We need the upper front cover of a robot's drive pod, 360 a year. It keeps fingers and dust off the drive and carries no machine load. Origin on the crank axis in the crank's mid-plane; x outward, y back along the motor, z up.

The crank's rear sweeps y = 24. Behind it the reducer's nose is 118 across. The housing fills y 42 to 138, x −110 to 82, up to z = 79, and to z = 97 under the mounting pad; a circuit board behind it reaches z = 93. The base's upper plate enters from the inner side as far as x = −64, its top at z = 91. A mounting pad, 55 by 96, centred at (−7, 100), rises to z = 119 and must stay free.

M4 threads: (−73, 51) and (−73, 124) at z = 91; (59, 51) and (59, 124) at z = 79. The lower cover meets it at z = 0. The rear cover, 230 wide there, meets it at y = 182, with M4 screws at (−91, 82) and (77, 82). It must lift off upward.

This is a large, thin shell with deep screw wells, wanted 360 times a year, so I injection mould it in flame-retardant PC-ABS with 3 mm walls. The mould opens along z, the direction in which the cover lifts off.

The front leans back 6 mm over 115 mm of height and the side flats lean in, which gives draft. The front starts at y = 26.2, 2.2 mm behind the crank. A 121 mm opening clears the reducer's nose.

Four wells reach down to the threads at their two levels. The pad passes through an opening with at least 0.6 mm all round, so frame loads bypass the plastic. The cut-out for the base widens from 0.6 mm at the top plate to 2.6 at the seam, so the cover comes free as it rises. Two rear bosses take heat-set M4 inserts for the motor cover. Their holes run along y, across the mould's opening, so a slide at the rear forms them.

The part in CadQuery (millimetres):

```python
"""Top cover. Here x and z count from the robot's middle and the plane of its shoulders: the brief's origin, on the crank axis, lies at (210, 0, 147)."""

import math
import cadquery as cq

THIRDS = (0, 120, 240)
CRANK_X, CRANK_Z = 210, 147
UPPER_Z = 226
UPPER_T = 12
ROOF = UPPER_Z + UPPER_T
PLATE_EDGE, PLATE_END, PLATE_SPUR = 138, 146, 24
POD_X, POD_Z, WALL, DRAFT, SIDE_LEAN, FRONT_LEAN = 203, 155, 3, 1.5, 2, 6
POD_FRONT = 26
POD_SEAM = 182
SEAM_GAP = 0.6
NOSE_ROWS = [(POD_FRONT, 107, 92, 49, 40, 8), (70, 115, 102, 52, 43, 9), (POD_SEAM, 115, 102, 52, 43, 9)]
SCOOP_SCREW_AT = 112
SCOOP_ANGLE = 41.5
INSERT_HOLE, BOSS_CORING = (5, 8.5), (3.5, 4.6, 5.6)  # for an M4 heat-set insert; the hole that lightens its boss, and its place
INNER_COVER_SCREWS = [(POD_X - 66, y) for y in (51, 124)]
OUTER_COVER_SCREWS = [(POD_X + 66, y) for y in (51, 124)]
PAD_Y = 100
PAD_Z = 244
PAD_SIZE = (55, 96, 22)
ARM_REDUCER = dict(nose=118)
CLEAR = {3: 3.4, 4: 4.5, 5: 5.5, 6: 6.6, 8: 9}
SPOT = {3: 6.2, 4: 8, 5: 10, 6: 11, 8: 14.5}


def polar(r, turn):
    return r * math.cos(math.radians(turn)), r * math.sin(math.radians(turn))


def round_base(points):
    """The points of one arm's frame, for all three arms."""
    return [(cq.Location((0, 0, 0), (0, 0, 1), turn) * cq.Location(p)).toTuple()[0] for turn in THIRDS for p in points]


def plate_outline(z, grow=0):
    spur = (PLATE_EDGE + grow + (PLATE_SPUR + grow) / 2) / math.cos(math.radians(30))
    corners = round_base([(spur, PLATE_SPUR + grow, z), (PLATE_END + grow, PLATE_SPUR + grow, z), (PLATE_END + grow, PLATE_EDGE + grow, z)])
    face = cq.Face.makeFromWires(cq.Wire.makePolygon([cq.Vector(*p) for p in corners], close=True))
    for corner, r in zip(corners, (1.5, 8.5, 3) * 3):
        vertex = min(face.Vertices(), key=lambda v: (v.Center() - cq.Vector(*corner)).Length)
        face = face.fillet2D(r, [vertex])
    return face.outerWire()


def flared(points, d, length, outward=(0, 0, 1)):
    """A round boss or recess of a moulding, which widens from its place on."""
    wide = d / 2 + length * math.tan(math.radians(DRAFT))
    return cq.Workplane().newObject(
        [cq.Solid.makeCone(d / 2, wide, length, cq.Vector(*p), cq.Vector(*outward)) for p in points]
    )


def pod_body(rows, wall=0):
    """Lofts the pod's section above the crank's level, flat on top and at the sides and round between them; the sides lean in, for draft."""
    wires = []
    foot = CRANK_Z - POD_Z
    for y, a, b, top, side, crown in rows:
        px, pz = a - wall - SIDE_LEAN, side - 0.3 * wall
        qx, qz = top - 0.3 * wall, b - wall
        span = math.hypot(qx - px, qz - pz)
        mx = (px + qx) / 2 + crown * (qz - pz) / span
        mz = (pz + qz) / 2 - crown * (qx - px) / span
        wires.append(
            cq.Workplane("XZ", origin=(POD_X, y, POD_Z))
            .moveTo(a - wall, foot)
            .lineTo(px, pz)
            .threePointArc((mx, mz), (qx, qz))
            .lineTo(-qx, qz)
            .threePointArc((-mx, mz), (-px, pz))
            .lineTo(wall - a, foot)
            .close()
            .val()
        )
    return cq.Workplane(obj=cq.Solid.makeLoft(wires, True))


COVER_SEATS = [(x, y, ROOF) for x, y in INNER_COVER_SCREWS] + [(x, y, UPPER_Z) for x, y in OUTER_COVER_SCREWS]
screw_x, screw_z = polar(SCOOP_SCREW_AT, SCOOP_ANGLE)
INSERTS = [(POD_X + sx * screw_x, POD_Z + screw_z) for sx in (1, -1)]


def nose_half(wall=0):
    """The solid round the drive housing, above the crank's axis."""
    front, rear, rim = POD_FRONT + wall + 0.2, POD_SEAM - SEAM_GAP, CRANK_Z + SEAM_GAP / 2
    profile = [(front, rim), (front + FRONT_LEAN, rim + 115), (rear, rim + 115), (rear, rim)]
    return pod_body(NOSE_ROWS, wall).intersect(cq.Workplane("YZ").polyline(profile).close().extrude(400))


# The outside, with all that the mould's cavity forms
skin = (
    nose_half()
    .union(flared([(x, POD_SEAM - 1, z) for x, z in INSERTS], 8.5, 1, (0, 1, 0)))  # the motor cover bears on these
    .cut(flared([(x, y, z + WALL) for x, y, z in COVER_SEATS], SPOT[4] + 0.5, 40))
)
for seat in COVER_SEATS:
    skin = skin.cut(cq.Workplane("XY", origin=seat).circle(CLEAR[4] / 2).extrude(WALL))

room = nose_half(WALL).cut(flared(COVER_SEATS, SPOT[4] + 4.5, 40))
boss = (
    cq.Sketch()
    .circle(4.5)
    .polygon([(-4.49, 0), (4.49, 0), (5.5, 20), (-5.5, 20), (-4.49, 0)])
    .clean()
    .faces()
    .val()
)
for x, z in INSERTS:  # bosses of the heat-set inserts, carried on to the wall
    plane = cq.Plane(origin=(x, POD_SEAM - 11, z), xDir=(1, 0, 0), normal=(0, -1, -0.04))
    room = room.cut(cq.Workplane(obj=cq.Solid.extrudeLinear(boss.moved(plane.location), cq.Vector(0, 14, 0))))

plate = cq.Solid.makeLoft([plate_outline(CRANK_Z, 2.6), plate_outline(ROOF, 0.6)], True)
nose = (
    cq.Workplane("XZ", origin=(CRANK_X, POD_FRONT, CRANK_Z))
    .circle((ARM_REDUCER["nose"] + 3) / 2)
    .extrude(-(WALL + FRONT_LEAN))
)

pad = [v + 1.2 for v in PAD_SIZE]
spread = 14 * math.tan(math.radians(DRAFT))
pad_top = cq.Sketch().rect(pad[0], pad[1]).vertices().fillet(5).reset()
pad_bottom = cq.Sketch().rect(pad[0] + 2 * spread, pad[1] + 2 * spread).vertices().fillet(5 + spread).reset()
pad_opening = (
    cq.Workplane("XY", origin=(POD_X, PAD_Y, PAD_Z))
    .placeSketch(pad_bottom, pad_top.moved(cq.Location((0, 0, 14))))
    .loft(ruled=True)
)

cover = skin.cut(room).cut(cq.Workplane(obj=plate)).cut(nose).cut(pad_opening)

# The holes in the rear edge
d, inward, rise = BOSS_CORING
corings = [(x + math.copysign(inward, POD_X - x), z + rise) for x, z in INSERTS]
rear_edge = cq.Workplane("XZ", origin=(0, POD_SEAM, 0))
for points, diameter in ((INSERTS, INSERT_HOLE[0]), (corings, d)):
    cover = cover.cut(rear_edge.pushPoints(points).circle(diameter / 2).extrude(INSERT_HOLE[1], combine=False))

result = cover
```
